At the outer end of a survey drone's aileron, one rib closes each wing and passes the tip's lift, up to 30 N, to the spar; the same rib should serve left and right, 300 a year. The aerofoil there has a chord of 199, a thickness of 27.1 and a camber of 7 mm, inside skins 1 mm thick with a 0.3 mm tape lapped round the nose. From the leading edge and chord line, a 16 mm carbon spar passes 54 mm aft and 7.5 mm up, and the aileron's 3 mm hinge rod 144 mm aft and 5 mm up, and since the plastic skins grow several millimetres more than the carbon in the sun, both must slide through while the rib stays fixed to the skins.

A flat plate is enough here: 30 N on the spar's hole, 16 mm across and 3 mm thick, is only 0.6 MPa. I cut it by laser from 3 mm plywood, which glues well and needs no tool. Both wings have the same section and the plate's edges are square, so left and right are one part.

Spar and rod must slide, so their holes are 16.3 and 3.3 mm, 0.15 mm clear a side. Glue there would make the carbon hold back the skins as they warm, and bend the wing.

The outline lies 1.1 mm inside the aerofoil, for the skin and 0.1 mm of glue, and 0.4 mm further in at the nose for the tape. The wood over the spar's hole is about 3 mm high at its thinnest.

The rib ends square, 175 mm behind the leading edge, where it is still about 7 mm high. A full point would break in handling.

The part in CadQuery (millimetres):

```python
"""Rib at the aileron's outer end. X runs aft, with the wing's leading edge at X = 690.9; Y runs up from the chord line."""

import math
import cadquery as cq

SKIN = 1.1  # with BOND, half the aerofoil's height at its trailing edge
WING_SKIN = 1  # it lies on a foam core all over
TAPE_T = 0.3
BOND = 0.1  # glue line
RUN = 0.15  # a side, where spar and rod slide
RIB_T = 3
WING = ((150, 560, 890, 44, 11.5), (1850, 694, 890, 26, 7))
SPAR_AT = (745, 7.5)
OUTER_SPAR_D = 16
RIB_END = 866
AILERON_X = (1040, 1805)
AILERON_Y = 835
AILERON_Z = 5
AILERON_GAP = 2.5  # at each end
RIB_X = (AILERON_X[0] - AILERON_GAP - RIB_T, AILERON_X[1] + AILERON_GAP)
HINGE_D = 3


def blend(rows, at):
    """A two-row table's row at any station."""
    first, last = rows
    t = (at - first[0]) / (last[0] - first[0])
    return [(1 - t) * a + t * b for a, b in zip(first[1:], last[1:])]


def foil_point(row, s, inset=0, tail=SKIN + BOND):
    """(y, z) on an aerofoil (nose, tail, thickness, camber); s runs from -1 along the underside to 1 at the upper trailing edge."""
    nose, end, thick, camber = row

    def at(s):
        u = s * s
        half = 5 * thick * (0.2969 * abs(s) - 0.126 * u - 0.3516 * u**2 + 0.2843 * u**3 - 0.1036 * u**4) + tail * u
        return cq.Vector(nose + (end - nose) * u, 5.2 * camber * u * (1 - u) * (1 - u / 2) + math.copysign(half, s))

    way = (at(s + 0.0001) - at(s - 0.0001)).normalized()
    point = at(s) + cq.Vector(way.y, -way.x) * inset
    return point.x, point.y


def foil_s(row, y):
    return math.sqrt((y - row[0]) / (row[1] - row[0]))


def foil(row, inset, end, nose=0):
    """Points along an aerofoil's outline, cut off square at end; its nose lies further in by nose."""
    last = foil_s(row, end)
    points = [foil_point(row, s, inset + nose * (abs(s) < 0.3)) for s in (last * k / 16 for k in range(-16, 17))]
    for k in (0, -1):
        points[k] = (end, points[k][1])
    return points


x = RIB_X[1]
rod_play = RUN
outline = foil(blend(WING, x + RIB_T), WING_SKIN + BOND, RIB_END, nose=TAPE_T + BOND)

result = (
    cq.Workplane("XY")
    .spline(outline, parameters=[float(k) for k in range(len(outline))])
    .close()
    .moveTo(*SPAR_AT)
    .circle(OUTER_SPAR_D / 2 + RUN)
    .moveTo(AILERON_Y, AILERON_Z)
    .circle(HINGE_D / 2 + rod_play)
    .extrude(RIB_T)
)
```
